A 180 mm steel wheel runs on the centre rail of a shuttle car and takes part of its weight. It turns on a fixed axle between two upright plates. Measured from the wheel's middle:

- Plates: inner faces at ±110 mm, 10 mm thick, each with a 13.5 mm hole on the axis.
- A shim pack between axle and plate at each end, 1 mm nominal, makes up for weld shrinkage.
- The wheel's hub is 60 mm wide. A 6205 bearing (25 × 52 × 15 mm) sits flush in each face, with its outer ring tight.
- Loose spacers, each 78.5 mm long, keep the bearings in place from outside.
- Load: 4 kN, upward at the wheel. Speed under 60 rpm.
- Errors of length must not load the balls sideways.
- The wheel must come out without cutting anything.
- 40 a year.

The bearings share the load, 2 kN each, 87 mm from the ends. That bends the axle with 2,000 × 87 = 174 N m. At the 25 mm seat the stress is 174,000 / 1,534 mm³ = 113 MPa, which C45 bar carries as turned.

The axle is 218 mm long: the 220 mm between the plates less two 1 mm shims. Each end has an M12 thread, 26 mm deep, so a bolt through the plate clamps it, and two bolts release the wheel.

The middle is 32 mm thick and ends 14 mm from the centre. The bearings begin at 15 mm, so 1 mm stays free at each shoulder. Outside, there are 109 − 30 = 79 mm from each bearing to the shim, and the 78.5 mm spacer leaves 0.5 mm of that free. So the balls are squeezed only if the lengths are out by more than 1 mm in all.

The inner rings stand still, so their seats are 0.01 mm under size and the rings slide on by hand. A 1 mm chamfer leads them in.

The model, in build123d:

```python
"""Support axle."""

from functools import cache
from build123d import *

Z = Vector(0, 0, 1)
BOTH = (-1, 1)
PITCH = {5: 0.8, 6: 1, 8: 1.25, 10: 1.5, 12: 1.75, 14: 2, 16: 2, 20: 1.5}  # M20 is the fine thread of a cable gland
SHIM_T = 1  # the nominal pack in a welded or bolted fork: 0 to 2, as the fork measures
B6205 = (25, 33.6, 52, 15)
BEARING_PLAY = 0.01
SHOULDER_GAP = 1
LEAD = 1  # lead-in chamfers
CHEEK_Y = 110
SUPPORT_HUB_L = 60
BED_L = 5390
AXLE_D, AXLE_THREAD = 32, 26


def outline(plane, corners):
    """A closed outline through corners (u, v) or (u, v, radius)."""
    area = sum(a[0] * b[1] - a[1] * b[0] for a, b in zip(corners, [*corners[1:], corners[0]]))
    with BuildSketch(plane, mode=Mode.PRIVATE) as sketch:
        Polygon(*[c[:2] for c in corners[::1 if area > 0 else -1]], align=None)
        for u, v, *radius in corners:
            if radius:
                fillet(sketch.vertices().sort_by_distance((u, v, 0))[0], radius[0])
    return sketch.sketch


def half_section(corners):
    """The section (radius, z) of a round piece about Z."""
    return outline(Plane.XZ, corners)


def holes(plane, spots, d, depth=None):
    """Holes square to the plane: right through, or so deep below it."""
    with Locations(plane), Locations(*spots):
        Cylinder(d / 2, depth or 2 * BED_L, align=(Align.CENTER, Align.CENTER, Align.MAX if depth else Align.CENTER), mode=Mode.SUBTRACT)


def blind_threads(plane, spots, d, depth):
    """Tapped holes, drilled three pitches deeper than their thread."""
    holes(plane, spots, d, depth)
    holes(plane, spots, d - PITCH[d], depth + 3 * PITCH[d])


def axle(wall, wheel_face):
    """A fixed axle between two walls, with a seat for a 6205 and an M12 thread at each end."""
    r, end, shoulder = (B6205[0] - BEARING_PLAY) / 2, wall - SHIM_T, wheel_face - B6205[3] - SHOULDER_GAP
    side = [(AXLE_D / 2, shoulder), (r, shoulder), (r, end - LEAD), (r - LEAD, end), (0, end)]
    with BuildPart() as p:
        revolve(half_section(side + [(radius, -z) for radius, z in side[::-1]]))
        for s in BOTH:
            blind_threads(Plane((0, 0, s * end), z_dir=s * Z), [(0, 0)], 12, AXLE_THREAD)
    return p.part


@cache
def make_support_axle():
    return axle(CHEEK_Y, SUPPORT_HUB_L / 2)


result = make_support_axle()
```
